We need the round body of a closed 2 hp motor, 3,000 a year. Measure from its front end; angles run from the top toward the terminal box.

- The stator core, 164.48 mm across and 85 mm long, is to be held by a press fit against 24 N m.
- End shields enter both ends with 164.36 mm rabbets, 6 mm long. Their shoulders stand 198 mm apart and are pulled together by through bolts.
- Outside diameter: up to 172 mm. A foot is welded on below, and the box's saddle is made to suit.
- Nine leads leave at 157, at 90°, through a grommet with a 17.3 mm neck and a 21 mm lip that must catch behind the wall.
- A rating plate is held at 46 by four 2.5 mm drive screws, at 34.5°, 44.5°, 84.5° and 94.5°.
- The room is damp, and condensate must get out.

A tube this thin and wide is cheapest rolled from sheet and welded along a seam. DC01 rolls and welds easily. Rolling alone isn't round enough for the shields, so the tube is sized and its ends are faced after welding.

The bore is 164.40 mm. The stator is 0.08 mm larger and stretches the 1.8 mm wall to about 206,000 × 0.08 / 164.4 = 100 MPa. That presses on the core with 2.2 MPa; with friction of 0.12 it holds some 900 N m, far above 24. The shields slide in with 0.04 mm of play. The outside comes to 168 mm.

Both ends open by 0.3 mm over 1.2 mm, as a lead-in for stator and shields. The grommet's hole is 18 mm, wide enough for its neck and too small for its lip. Four 2.2 mm holes take the drive screws. Two 3.2 mm holes underneath, 12 mm from each end, drain condensate.

The model, in FreeCAD:

```python
"""Shell. x = 0 is its front end; both ends have a lead-in for stator and shields."""

import FreeCAD as App
import Part
from FreeCAD import Vector
from math import cos, radians, sin

CASE_FACE = -36
BRACKET_L = 69
FACE_X = CASE_FACE - BRACKET_L
SHELL_D, SHELL_T, SHIELD_L, SHELL_L, SHELL_LEAD = 168, 1.8, 33, 198, (1.2, 0.3)
SHELL_DRAIN_D, SHELL_DRAIN_AT = 3.2, 12
SHELL_X = FACE_X - SHIELD_L
REAR_X = SHELL_X - SHELL_L
SHELL_BORE = SHELL_D - 2 * SHELL_T
STRAP_ANGLE = -17
MOTOR_PLATE_X = -184
MOTOR_PLATE_ANGLE = 64.5
RIVET_ANGLES = [MOTOR_PLATE_ANGLE + a for a in (-30, -20, 20, 30)]
RIVET_DRILL = 2.2
BOX_X = -295
LEAD_HOLE = 17
SHELL_HOLES = [(90, BOX_X, LEAD_HOLE + 1), *[(a, MOTOR_PLATE_X, RIVET_DRILL) for a in RIVET_ANGLES],
               *[(180, x, SHELL_DRAIN_D) for x in (SHELL_X - SHELL_DRAIN_AT, REAR_X + SHELL_DRAIN_AT)]]


def outward(angle):
    """The direction that looks away from the shaft at this angle."""
    return Vector(0, -sin(radians(angle)), cos(radians(angle)))


def meridian(angle, points):
    """A closed face on the plane through the shaft at this angle; points on it are (x, radius)."""
    corners = [Vector(x, 0, 0) + outward(angle) * radius for x, radius in points]
    return Part.Face(Part.makePolygon(corners + corners[:1]))


r, bore, (lead, flare) = SHELL_D / 2, SHELL_BORE / 2, SHELL_LEAD
profile = meridian(STRAP_ANGLE, [(-lead, bore), (0, bore + flare), (0, r),
                                 (-SHELL_L, r), (-SHELL_L, bore + flare), (lead - SHELL_L, bore)])
shell = profile.revolve(Vector(0, 0, 0), Vector(1, 0, 0), 360)
for angle, x, d in SHELL_HOLES:
    way = outward(angle)
    shell = shell.cut(Part.makeCylinder(d / 2, 10, Vector(x - SHELL_X, 0, 0) + way * (r - 5), way))

result = shell
Part.show(result)
```
